When a robot backs into its dock, two copper bars meet sprung contacts. This part holds the bars in the robot's skin and insulates them. Datum: the skin's outer face, at the centre of its opening.

- Skin: 1.5 mm steel; opening 124.6 x 84.6 mm with 8 mm corners; M4 nuts behind it on 150 x 70 and 59 x 102 mm.
- Bars: 108 x 22 x 11 mm with round ends, lying level, 28 mm above and below centre, their faces 5 mm outside the skin.
- Each bar has M4 threads in its back, 35 mm either side of its middle, and one 18 mm off it. There a ring terminal, 9 mm wide and 22.5 mm long, must lie directly on the copper.
- 29.2 V, 10 A.
- The robot can push against the dock with 200 N.
- 120 are made each year.

The steel skin must not touch either bar, so an insulator has to pass through it. Phenolic laminate insulates, is stiff, and can be milled from sheet, so 120 a year need no mould.

The plate is 12 mm thick in all. Its spigot, 124 x 84 mm, fits the opening with 0.3 mm a side. A flange of 168 x 116 mm stands 4 mm outside and covers both screw patterns. Its thickness lets the eight M4 heads sink in.

Each bar lies in a pocket 10 mm deep, with 0.15 mm of play all round, and stands 1 mm proud so that the dock touches copper only. The 2 mm floor behind it takes the push, and two screws from the back hold the bar. A window of 52 x 12 mm through the floor lets the terminal lie on the copper, so no plastic is clamped in the current's path.

The spigot is milled first and then serves to hold the piece.

The model, in build123d:

```python
"""Charging plate."""

from build123d import *

PLATE_W = 168
PLATE_H = 116
PLATE_R = 18
PLATE_PROUD = 4
PLATE_T, PLATE_SPIGOT, PLATE_SPIGOT_R = 12, (124, 84), 8
PLATE_SCREWS = ((150, 70), (59, 102))
STRIP_L, STRIP_W, STRIP_PITCH, STRIP_PROUD = 108, 22, 56, 1
STRIP_T, STRIP_SCREWS, STRIP_PLAY = 11, 70, 0.3
LUG_WINDOW = (52, 12)
PASS = {3: 3.4, 4: 4.5, 5: 5.5, 6: 6.6, 8: 9, 10: 11, 12: 13.5}
SUNK_HEAD = 2.24  # ISO 10642, in thread diameters
UP = (0, 0, 1)
REAR = (1, 0, 0)
RIGHT = (0, 1, 0)
SIDES = (-1, 1)
CUT = Mode.SUBTRACT


def facing(point, way):
    """A place whose z points along way."""
    return Plane(point, x_dir=RIGHT if way[0] else REAR, z_dir=way).location


def grid(dx, dy, x=0, y=0):
    return [(x + i * dx / 2, y + j * dy / 2) for i in SIDES for j in SIDES]


def level(points, z, way=UP):
    return [facing((x, y, z), way) for x, y in points]


def disc(d, z0, z1, mode=Mode.ADD):
    with Locations((0, 0, (z0 + z1) / 2)):
        Cylinder(d / 2, abs(z1 - z0), mode=mode)


def holes(places, d, depth):
    with Locations(*places):
        disc(d, 0, -depth, CUT)


def countersinks(places, d, depth):
    with Locations(*places):
        CounterSinkHole(PASS[d] / 2, round(SUNK_HEAD * d, 1) / 2, depth, 90)


def rounded(length, width, radius, at=(0, 0)):
    with BuildSketch() as outline:
        with Locations(at):
            RectangleRounded(length, width, radius)
    return outline.sketch


PLATE_SCREW_AT = [p for pattern in PLATE_SCREWS for p in grid(*pattern)]
STRIP_BACK = PLATE_PROUD + STRIP_PROUD - STRIP_T
PLATE_BACK = PLATE_PROUD - PLATE_T

with BuildPart() as plate:
    extrude(rounded(PLATE_W, PLATE_H, PLATE_R), amount=PLATE_PROUD)
    extrude(rounded(*PLATE_SPIGOT, PLATE_SPIGOT_R), amount=PLATE_BACK)
    with BuildSketch(Plane.XY.offset(PLATE_PROUD)):
        with GridLocations(0, STRIP_PITCH, 1, 2):
            SlotOverall(STRIP_L + STRIP_PLAY, STRIP_W + STRIP_PLAY)
    extrude(amount=STRIP_BACK - PLATE_PROUD, mode=CUT)
    with BuildSketch():
        with GridLocations(0, STRIP_PITCH, 1, 2):
            SlotOverall(*LUG_WINDOW)
    extrude(amount=PLATE_BACK, mode=CUT)
    holes(level(grid(STRIP_SCREWS, STRIP_PITCH), 0), PASS[4], PLATE_T)
    countersinks(level(PLATE_SCREW_AT, PLATE_PROUD), 4, PLATE_PROUD)

result = plate.part
```
